- Keeps disinfectant out of a two-part handheld housing, at the seam between its shells.
- Both shells have 2 mm walls. Outer outline as X,Y,radius: (22,79,7) (−40,79,7) (−40,19,10) (−16.5,−4,35) (−15.8,−44,60) (−27,−91,150) (−61.8,−167,5.8) (−49.7,−172.1,5.8) (−12,−102,400) (7.5,−35,100) (8,4,25) (22,19,10).
- The flat rims stand 1.2 mm apart. For 16.5 mm, centred on (−22.5,−71.3), the rear rim is the top of a connector, glued into a notch and flush with the rim. Between screws the gap may grow by an estimated 0.18 mm.
- Seven screws close the housing; the seal may ask about 35 N of each.
- Inside, 3.2 mm from the outer face is free.
- A round metal neck, 5.5 mm across, passes through the seam at (−55.4,−169.9), 22° from −Y toward −X. Its 6.8 mm flange lies 2.9 to 4.1 mm inside that point. The neck is bonded into a half-round seat in the rear shell, and sealed with glue into one in the front shell.
- It must stay in place on the front shell while the rear one is fitted.
- 1,000 a year.

A flat strip squeezed over the full 2 mm of wall would load the screws too heavily, so only a narrow bead seals. It is 0.5 mm wide and 1.7 mm high, in the middle of the wall. The 1.2 mm gap squeezes it by 0.5 mm, or 29%. If the seam lifts by 0.18 mm, 0.32 mm is left, still 19%.

In silicone of 30 Shore A I estimate 0.4 N per millimetre. The seam is about 600 mm long, so that is 240 N, or 34 N a screw.

The bead sits on a strip 1 mm thick, which floats in the gap with 0.1 mm on each side. A lip 1 mm high runs along the inside of the front shell's wall and keeps the strip from sliding outward. It has about 0.1 mm of play and no grip, so alone it would let the strip drop off or sag inward while the rear shell is fitted; 0.75 mm inward, the bead starts to leave the rim. So the lip is first tacked to the front shell's wall, with a dot of neutral-cure silicone every 50 mm and one near each end. I choose an alkoxy type, which doesn't attack the shells' PC-ABS. The dots are kept off the rim, and cure before the rear shell goes on. The strip weighs about 4.6 mg a millimetre; with the shell on edge, I estimate that it then sags inward by 0.2 mm between dots. The bead also crosses a joint about 0.26 mm wide at each end of the connector, where the glue must be flush with the rim. At the metal neck the strip is cut to a 5.0 mm opening, so its ends press on the neck by 0.25 mm each; behind, it widens to clear the flange. A two-plate mould presses it in one piece.

CAD program (CadQuery, mm):

```python
"""Gasket. A strip with a narrow bead that the shells' rims squeeze by 0.5 mm, and a lip that locates it in the front shell."""

import math
import cadquery as cq

LEFT, RIGHT = -40, 22  # sides of the housing's wide end
SPINE = [(17, 0), (121, -33), (86, 21.5), (39, 45.5), (54, 19)]  # length and turn of each stretch of the spine, a curve from X = Y = 0 along the housing, which places the metal neck
BASE_WALL = 2
SEAM_Z = -13
HEAD_TOP = 79
BASE_PLAN = [(RIGHT, HEAD_TOP, 7), (LEFT, HEAD_TOP, 7), (LEFT, 19, 10), (-16.5, -4, 35), (-15.8, -44, 60), (-27, -91, 150),
             (-61.8, -167, 5.8), (-49.7, -172.1, 5.8), (-12, -102, 400), (7.5, -35, 100), (8, 4, 25), (RIGHT, 19, 10)]
GASKET_T = 1
GASKET_W = 3
BEAD_T = 1.7
BEAD_W = 0.5
FERRULE_T = 182
FERRULE_N = -1.3
FERRULE_NECK = 5.5


def outline(sketch, corners, inset=0.0):
    """A closed line through corners (x, y, radius), moved inward by inset."""
    points = [cq.Vector(c[0], c[1], 0) for c in corners]
    before, after = points[-1:] + points[:-1], points[1:] + points[:1]
    hand = math.copysign(1, sum(a.cross(b).z for a, b in zip(points, after)))
    arcs = []
    for last, here, following, corner in zip(before, points, after, corners):
        come, go = (here - last).normalized(), (following - here).normalized()
        turn = math.atan2(come.cross(go).z, come.dot(go))
        left = cq.Vector(0, 0, 1).cross((come + go).normalized())
        tip = here + left * (hand * inset / math.cos(turn / 2))
        r = max(corner[2] - inset * hand * math.copysign(1, turn), 0.1)
        reach, rise = r * abs(math.tan(turn / 2)), math.copysign(r / math.cos(turn / 2) - r, turn)
        arcs.append([(p.x, p.y) for p in (tip - come * reach, tip + left * rise, tip + go * reach)])
    start, middle, end = arcs[0]
    sketch = sketch.moveTo(*start).threePointArc(middle, end)
    for start, middle, end in arcs[1:]:
        sketch = sketch.lineTo(*start).threePointArc(middle, end)
    return sketch.close()


def band(corners, z0, z1, outer, inner):
    """A strip from z0 to z1 that follows the outline, between two insets."""
    sketch = outline(cq.Workplane("XY", origin=(0, 0, z0)), corners, outer)
    return outline(sketch, corners, inner).extrude(z1 - z0)


def station(t):
    """The plane across the spine, t from Y = 0: its x points to the side (+X at the start), its y along Z, its z onward along the spine."""
    x = y = heading = 0.0
    for k, (length, turn) in enumerate(SPINE):
        run = t if k == len(SPINE) - 1 else min(t, length)
        bend = math.radians(turn) * run / length
        chord = run * (math.sin(bend / 2) / (bend / 2) if bend else 1)
        x, y = x + chord * math.sin(heading + bend / 2), y - chord * math.cos(heading + bend / 2)
        heading, t = heading + bend, t - run
    return cq.Plane(origin=(x, y, 0), xDir=(math.cos(heading), math.sin(heading), 0), normal=(math.sin(heading), -math.cos(heading), 0))


FERRULE_FLANGE = (3.4, -4.1, -2.9)

low, high, bead = SEAM_Z - GASKET_T / 2, SEAM_Z + GASKET_T / 2, (BASE_WALL - BEAD_W) / 2
gasket = band(BASE_PLAN, low, high, 0.1, GASKET_W)
# The lip has play in the front shell, and is tacked to its wall with dots of silicone
gasket = gasket.union(band(BASE_PLAN, high, high + 1, BASE_WALL + 0.1, GASKET_W))
gasket = gasket.union(band(BASE_PLAN, SEAM_Z - BEAD_T / 2, SEAM_Z + BEAD_T / 2, bead, bead + BEAD_W))
# Its ends press on the metal neck (the ferrule's), and clear its flange
for half, along in ((FERRULE_NECK / 2 - 0.25, 2), (FERRULE_FLANGE[0] + 0.3, FERRULE_FLANGE[2] + 0.2)):
    gasket = gasket.cut(
        cq.Workplane(station(FERRULE_T)).workplane(offset=-5)
        .moveTo(FERRULE_N, SEAM_Z).rect(2 * half, 4 * GASKET_T).extrude(along + 5)
    )

result = gasket
```
